Please design the middle of the robot's front bumper. Datum: centre line, front face, lower edge.

A welded plate, 360 × 64 × 1.5, closes it behind, 28 from the front. Two blocks inside, at x ±77, bolt it to the robot through that plate; an M5 screw also enters each block from below, 16 behind the front.

A swept arm plugs into each end, at x ±183, on a tenon 60 high, and reaches x ±302. Its M4 screws enter from above and below at x ±148 and ±174, 17 behind the front. A pressure strip is screwed to the front with M4 screws at x ±120, 14 up, with a 3 mm lead at x 0 that needs an 8 mm hole.

Worst case: 700 N rearward on an arm's tip. Outdoors; water must drain. 100 a year.

A load at x 302 with supports at x 77 bends the bar with 700 × 225 mm = 158 N m. I bend a channel from 2 mm sheet, 366 long, 64.6 high and 28 deep, with 60.6 mm between the flanges for the tenons. The welded plate turns it into a box. In a gap of 60 mm the tenons would jam: bending can close it by 0.3 mm, and paint takes up to 0.2 mm more. The extra 0.6 mm leaves at least 0.1 mm, and a shim above the tenon takes up what play is left. The lower edge stays at the datum, where the blocks sit, so the top stands 0.6 mm above the welded plate, which still covers 1.4 mm of the upper flange's edge.

Twenty 5 mm slots at 14 mm pitch run over the upper front edge, and two of them end in 9 mm holes. They cost section and leave it lopsided: at x 77, with the screw holes, plain bending gives about 90 MPa, and the skew raises that to about 125 MPa at the worst corner. S355 stands that almost three times over, while aluminium softened by the back's weld would be at its limit or past it. So this piece is steel.

All holes are laser-cut before bending: for the arms through both flanges, for the strip and its lead in the front. The lower flange has four more holes, at x ±77 for the blocks' screws and at x ±110 as drains.

CAD program (CadQuery, mm):

```python
"""Bumper bar. x 0 is the centre line; the front face lies at y -439 and the lower edge at z 260, with y to the rear and z up."""

import cadquery as cq

CLEARANCE = {3: 3.4, 4: 4.5, 5: 5.5, 6: 6.6, 8: 9}  # ISO 273 medium
GROMMET_D = 8
SHEET = 2
BUMPER_FRONT, BUMPER_DEPTH, BUMPER_HALF, BUMPER_BOTTOM, BUMPER_TOP = -439, 28, 183, 260, 324.6  # 60.6 between the flanges, for tenons of 60
SLOTS, SLOT_PITCH, SLOT_W, SLOT_Z, BUMPER_BOLT_X = 20, 14, 5, 297, 77
KEYHOLE_D, KEYHOLE_Z = 9, 294
BUMPER_BACK = BUMPER_FRONT + BUMPER_DEPTH
BUMPER_DRAINS = [(110, -423)]
TENON_SCREWS = [(148, -422), (174, -422)]
EDGE_Z = 274
EDGE_SCREW_X = 120
FLOOR_SCREW_Y = -423


def both(half):
    """One half of an outline and its mirror image across the first coordinate."""
    return [*half, *((-p[0], *p[1:]) for p in reversed(half))]


KEYHOLES = [(x, KEYHOLE_Z) for x in (-BUMPER_BOLT_X, BUMPER_BOLT_X)]
FLOOR_SCREWS = [(x, FLOOR_SCREW_Y) for x, _ in KEYHOLES]
EDGE_SCREWS = [(x, EDGE_Z) for x in (-EDGE_SCREW_X, EDGE_SCREW_X)]


def make_bumper_bar():
    bend = 1.5 * SHEET
    part = (
        cq.Workplane("YZ")
        .polyline([
            (BUMPER_BACK, BUMPER_TOP),
            (BUMPER_FRONT, BUMPER_TOP),
            (BUMPER_FRONT, BUMPER_BOTTOM),
            (BUMPER_BACK, BUMPER_BOTTOM),
            (BUMPER_BACK, BUMPER_BOTTOM + SHEET),
            (BUMPER_FRONT + SHEET, BUMPER_BOTTOM + SHEET),
            (BUMPER_FRONT + SHEET, BUMPER_TOP - SHEET),
            (BUMPER_BACK, BUMPER_TOP - SHEET),
        ])
        .close()
        .extrude(BUMPER_HALF, both=True)
    )
    part = part.edges("|X").edges(">>Y[1]").fillet(bend)
    part = part.edges("|X").edges("<Y").fillet(bend + SHEET)

    front = cq.Workplane("XZ", origin=(0, BUMPER_FRONT, 0))
    top = cq.Workplane("XY", origin=(0, 0, BUMPER_TOP))
    bottom = cq.Workplane("XY", origin=(0, 0, BUMPER_BOTTOM))

    # slots that run over the upper bend
    part = part.cut(
        front.center(0, BUMPER_TOP)
        .rarray(SLOT_PITCH, 1, SLOTS, 1)
        .slot2D(2 * (BUMPER_TOP - SLOT_Z) + SLOT_W, SLOT_W, 90)
        .extrude(-5)
    )
    part = part.cut(
        top.center(0, BUMPER_FRONT)
        .rarray(SLOT_PITCH, 1, SLOTS, 1)
        .slot2D(46, SLOT_W, 90)
        .extrude(-5)
    )

    return (
        part
        .cut(front.pushPoints(KEYHOLES).circle(KEYHOLE_D / 2).extrude(-SHEET))
        .cut(front.pushPoints(EDGE_SCREWS).circle(CLEARANCE[4] / 2).extrude(-SHEET))
        .cut(front.pushPoints([(0, EDGE_Z)]).circle(GROMMET_D / 2).extrude(-SHEET))
        .cut(top.pushPoints(both(TENON_SCREWS)).circle(CLEARANCE[4] / 2).extrude(BUMPER_BOTTOM - BUMPER_TOP))
        .cut(bottom.pushPoints(FLOOR_SCREWS + both(BUMPER_DRAINS)).circle(CLEARANCE[5] / 2).extrude(SHEET))
    )


result = make_bumper_bar()
```
